This is the backbone of a trolley that carries a row of magnets over a linear-motor lane. Heights are from the top of the magnet yoke, the rest from the trolley's middle.

- The yoke, 136 x 1,340 x 12 mm, hangs under the part on eight M8 screws at 54 mm either side and at 200 and 600 mm fore and aft. With its cover and screw heads it is 143 mm wide.
- Eight rollers sit on M12 screws, at 220 and 660 mm fore and aft, with axes 15 mm below datum. Their spacers seat 85 mm either side of the middle; the rollers run at 100 mm.
- An end plate lies on top at each end, on four M8 screws at 48 mm either side and at 700 and 737 mm.
- Magnet pull is 5.5 kN down, or 740 N per roller with the trolley's weight. Thrust is 800 N.
- Free room ends 39 mm below datum and 752 mm from the middle.
- Outdoors; ten a year.

The rollers stand outside the magnets and the pull acts between them, so the part has to be stiff across its width. A channel with its open side down does that: the yoke hangs under its back, and the rollers bolt to its legs.

Each roller bends the back with 740 N x 46 mm = 34 N m. With only 100 mm of length counted per roller, a 12 mm back sees 14 MPa, so the air gap hardly changes. The legs are also 12 mm thick, which gives the M12 screws one diameter of thread and leaves 146 mm inside for the yoke. At 42 mm high, the channel ends 9 mm above the limit below.

The section is constant, so it is extruded in 6063-T6 and sawn to 1,500 mm. Ten a year is only 15 m, so one pressing has to be stocked for several years. All holes are drilled in one jig that locates on the back, because the height of the roller axes sets the magnets' gap. Anodising protects it outdoors.

CAD program (CadQuery, mm):

```python
"""Trolley channel, open side down. z = 0 is the top of its back, 12 mm above the top of the magnet yoke."""

import cadquery as cq

SIDES = (-1, 1)  # left and right, or near and far
CLEAR = {3: 3.4, 4: 4.5, 5: 5.5, 6: 6.6, 8: 9, 10: 11}  # ISO 273 medium
UNIT_PITCH = 1100
LANE_H = 46
LANE_Z = 30
LANE_TOP = LANE_Z + LANE_H
PAD_H = 20
POLE_PITCH = UNIT_PITCH / 10
MAGNETS, MAGNET, AIR_GAP = 12, (85, 85, 8), 4
COVER_T = 1
YOKE = (136, MAGNETS * POLE_PITCH + 20, 12)
YOKE_SCREWS = [(i * 54, y) for i in SIDES for y in (-600, -200, 200, 600)]
CHANNEL_W, CHANNEL_H, CHANNEL_T, CHANNEL_L = 170, 42, 12, 1500
COVER_Z = LANE_TOP + PAD_H + AIR_GAP
YOKE_Z = COVER_Z + COVER_T + MAGNET[2]
CHANNEL_TOP = YOKE_Z + YOKE[2] + CHANNEL_T
ROLLER_D = 60
ROLLER_Y = (-660, -220, 220, 660)
ROLLER_Z = LANE_TOP + ROLLER_D / 2
HEAD_SCREWS = [(i * 48, y) for i in SIDES for y in (700, 737)]

inside = (
    cq.Workplane("XY")
    .workplane(offset=-CHANNEL_T)
    .rect(CHANNEL_W - 2 * CHANNEL_T, CHANNEL_L)
    .extrude(-CHANNEL_H)
)
roller_holes = (
    cq.Workplane("YZ")
    .pushPoints([(y, ROLLER_Z - CHANNEL_TOP) for y in ROLLER_Y])
    .circle(12 / 2)
    .extrude(CHANNEL_W, both=True)
)

channel = (
    cq.Workplane("XY")
    .rect(CHANNEL_W, CHANNEL_L)
    .extrude(-CHANNEL_H)
    .cut(inside)
    .faces(">Z")
    .workplane(origin=(0, 0, 0))
    .pushPoints(YOKE_SCREWS)
    .hole(CLEAR[8])
    .pushPoints([(x, j * y) for x, y in HEAD_SCREWS for j in SIDES])
    .hole(8)
    .cut(roller_holes)
)

result = channel
```
